In a planetary roller screw, eight small rollers pass thrust from a grooved rod to a turning tube around it. 8,000 are needed a year, and the shop has no thread grinder.

- Roller centres lie on an 18 mm circle.
- Rod: four right-hand starts, 0.635 mm pitch, 90° flanks, 14.4 mm pitch diameter, threaded over 16.4 mm of its length.
- Tube: the same thread inside, 21.6 mm pitch diameter, running past the roller's whole length.
- At each end of its thread, after a 2 mm neck, the rod has a gear 3.8 mm wide: 48 teeth, module 0.3, 25° pressure angle. The roller must stay in step with it.
- Two bronze carriers, 28.2 mm apart and 2.5 mm thick, have 2 mm holes for the roller's ends and take no thrust.
- Load per roller: 200 N continuous, 690 N static.
- Speed in the carriers: up to 12,000 rpm, in grease.

The gap between rod and tube sets a pitch diameter of 3.6 mm, a quarter of the rod's. One left-hand start then rolls on the rod's four without creeping along it, and 12 teeth of module 0.3 hold that ratio.

About 26 ridges share the rod's load, so 690 N is some 27 N on each. Their flanks are arched to a radius of 2.55 mm and touch in mid-flank, which keeps the load off crests and roots when the roller tilts slightly.

The teeth occupy the last 3.8 mm at each end. The tube's thread passes there too, so the roller's thread is cut on across the teeth to clear it. Necks 2.8 mm in diameter part thread and teeth.

With no thread grinder, the thread is finished in tempered 16MnCr5 and nitrided, a treatment without a quench to warp it. Only the 1.96 mm journals are ground afterwards; they run with 0.04 mm of play.

The part in CadQuery (millimetres):

```python
"""Roller."""

from math import acos, cos, pi, radians, sin, sqrt, tan
import cadquery as cq

LEAD = 2.54
STARTS = 4
PITCH = LEAD / STARTS
MODULE, PRESSURE_ANGLE, BACKLASH, ROLLER_TEETH = 0.3, 25, 0.03, 12
ROLLER_PD = MODULE * ROLLER_TEETH
CREST, ROOT, FLANK_PLAY = 0.11, 0.14, 0.01  # 90 degree thread, over and under its pitch line
CROWN_R = ROLLER_PD / sqrt(2)  # the rollers' flanks are arcs about their axis, and touch in mid-flank
GEAR_W = 3.8
NECK_W = 2
ROLLER_L = 28
ROLLER_NECK = 2.8
JOURNAL_D = 1.96
JOURNAL_L = 2.4
ROLLER_D = ROLLER_PD + 2 * CREST
GEARS = (0, ROLLER_L - GEAR_W)
ROLLER_PHASE = -PITCH / 2 / ROLLER_TEETH  # times the thread to the teeth
NECKS = (GEAR_W, ROLLER_L - GEAR_W - NECK_W)


def groove(d, z, width, deep=2):
    return cq.Workplane("XY", origin=(0, 0, z)).circle(d / 2 + deep).circle(d / 2).extrude(width)


def tooth_gaps(teeth, z, width):
    """The gaps of an involute gear with a tooth on +x."""
    pitch = MODULE * teeth / 2
    base = pitch * cos(radians(PRESSURE_ANGLE))
    involute = lambda r: tan(acos(min(base / r, 1))) - acos(min(base / r, 1))
    half = lambda r: (pi * MODULE / 4 + BACKLASH / 2) / pitch + involute(r) - involute(pitch)
    flank = [(r * cos(half(r)), r * sin(half(r))) for r in (pitch - 1.25 * MODULE, pitch, pitch + 1.2 * MODULE)]
    other = [(x, -y) for x, y in flank]
    gap = (
        cq.Workplane("XY")
        .moveTo(*flank[0])
        .threePointArc(flank[1], flank[2])
        .lineTo(*other[2])
        .threePointArc(other[1], other[0])
        .close()
        .extrude(width)
        .val()
    )
    return (
        cq.Workplane("XY", origin=(0, 0, z))
        .polarArray(0, 180 / teeth, 360, teeth)
        .eachpoint(lambda loc: gap.moved(loc))
    )


def thread_groove(pitch_d, lead, z, turns, crown):
    """One start of the 90 degree thread, as the room it takes; it lies at z on +x, and a negative lead is left-handed. Crown: the radius of arched flanks."""
    half = lambda h: PITCH / 4 + FLANK_PLAY + h + sqrt(2) * h * h / crown
    spot = lambda h, side: (pitch_d / 2 + h, 0, z + side * half(h))
    a, b, c, d = [spot(h, side) for h, side in ((-ROOT, -1), (CREST + 0.02, -1), (CREST + 0.02, 1), (-ROOT, 1))]
    rail = cq.Wire.makeHelix(abs(lead), abs(lead) / 3, a[0], center=cq.Vector(0, 0, a[2]), lefthand=lead < 0)
    outline = cq.Wire.assembleEdges(
        [
            cq.Edge.makeThreePointArc(cq.Vector(*a), cq.Vector(*spot(0, -1)), cq.Vector(*b)),
            cq.Edge.makeLine(cq.Vector(*b), cq.Vector(*c)),
            cq.Edge.makeThreePointArc(cq.Vector(*c), cq.Vector(*spot(0, 1)), cq.Vector(*d)),
            cq.Edge.makeLine(cq.Vector(*d), cq.Vector(*a)),
        ]
    )
    end = cq.Face.makeFromWires(outline)
    walls = [face for face in cq.Solid.sweep(outline, [], rail, True, True).Faces() if face.geomType() != "PLANE"]
    third = lambda k: cq.Location(
        cq.Vector(0, 0, k * abs(lead) / 3), cq.Vector(0, 0, 1), 120 * k * lead / abs(lead)
    )
    faces = [end, end.moved(third(3 * turns))]
    faces += [wall.moved(third(k)) for k in range(3 * turns) for wall in walls]
    return cq.Solid.makeSolid(cq.Shell.makeShell(faces))


journals = (
    cq.Workplane("XY", origin=(0, 0, -JOURNAL_L))
    .circle(JOURNAL_D / 2)
    .extrude(ROLLER_L + 2 * JOURNAL_L)
    .faces("<Z or >Z")
    .edges()
    .chamfer(0.2)
)
roller = cq.Workplane("XY").circle(ROLLER_D / 2).extrude(ROLLER_L).union(journals)
for z in NECKS:
    roller = roller.cut(groove(ROLLER_NECK, z, NECK_W))

# One left-hand start, which runs on across the teeth so that these clear the tube's thread.
roller = roller.cut(cq.Workplane(obj=thread_groove(ROLLER_PD, -PITCH, ROLLER_PHASE - PITCH, 46, CROWN_R)))
for z in GEARS:
    roller = roller.cut(tooth_gaps(ROLLER_TEETH, z - 0.2, GEAR_W + 0.4))

result = roller
```
